- Carries a spray nozzle below a drone's motor and feeds it with liquid.
- Datum: the lower face of the foot it hangs from.
- Above: the foot has an M16 × 1.5 socket, threaded for 11.5 mm, with a flat floor 16 mm up. Beyond the thread its bore is at least 14.3 mm. A 10 × 2 mm O-ring lies on the floor and should be squeezed to 1.5 mm.
- Below: the nozzle's G1/4 stud, 7 mm long, seats on a flat face 105 mm under the datum, with its own sealing ring.
- Pesticides and liquid fertiliser at up to 6 bar; flow under 1 L/min.
- Must be screwed in by hand or with a simple spanner, and be cheap to replace after a knock.
- 1,200 a year.

A pipe that is threaded at one end and tapped at the other is lathe work, and at 1,200 a year it doesn't justify a mould. Acetal tube machines cleanly and resists most farm chemicals. Its 8 mm bore serves as the passage as bought.

The body is 18 mm across, which leaves 2.4 mm of wall round the G1/4 thread. That thread is 10 mm deep for the 7 mm stud.

At the top, the 18 mm shoulder stops on the foot. A 14 mm nose then ends 14.5 mm up, which leaves exactly 1.5 mm for the O-ring, however hard the rod is tightened. A 13.8 mm relief lets the thread run out before the shoulder. It is the thinnest section, at 99 mm². The thread above it takes the pressure's push on the nose, so only the push down the 8 mm bore reaches the relief: about 30 N at 6 bar, or 0.3 MPa.

CAD program (FreeCAD, mm):

```python
"""Drop rod. An acetal pipe. It screws into the foot up to its shoulder, and its nose then squeezes an O-ring; its lower end is tapped G1/4 for the nozzle.
The datum, the foot's lower face, lies at z = -95, and z points up."""

import FreeCAD as App
import Part
from FreeCAD import Vector

G14_D = 13.16
G14_DEPTH = 10
ROD_D = 18
ROD_BORE = 8
ROD_FROM = -95
ROD_TO = -200
ROD_THREAD = 16
ROD_THREAD_L = 9
ROD_RELIEF = (13.8, 2.65)
ROD_NOSE_D = 14
FOOT_SOCKET_L = 16
ROD_SEAL_SET = 1.5


def about_z(points):
    """The half section [(diameter, z), ...] of a piece that is turned about z."""
    corners = [Vector(d / 2, 0, z) for d, z in points]
    return Part.Face(Part.makePolygon(corners + corners[:1]))


G14_CORE = 11.8
FOOT_FLOOR = ROD_FROM + FOOT_SOCKET_L
ROD_TIP, ROD_THREAD_TO, ROD_THREAD_FROM = FOOT_FLOOR - ROD_SEAL_SET, ROD_FROM + ROD_THREAD_L, ROD_FROM + ROD_RELIEF[1]
ROD_OUTSIDE = [(ROD_NOSE_D, ROD_TIP), (ROD_NOSE_D, ROD_THREAD_TO + 1), (ROD_THREAD, ROD_THREAD_TO), (ROD_THREAD, ROD_THREAD_FROM), (ROD_RELIEF[0], ROD_THREAD_FROM), (ROD_RELIEF[0], ROD_FROM),
               (ROD_D, ROD_FROM), (ROD_D, ROD_TO)]
ROD_CORE_TO = ROD_TO + G14_DEPTH + 3
points = ROD_OUTSIDE + [(G14_D, ROD_TO), (G14_D, ROD_TO + G14_DEPTH), (G14_CORE, ROD_TO + G14_DEPTH), (G14_CORE, ROD_CORE_TO), (ROD_BORE, ROD_CORE_TO), (ROD_BORE, ROD_TIP)]

piece = about_z(points).revolve(Vector(0, 0, 0), Vector(0, 0, 1), 360)

result = piece
Part.show(result)
```
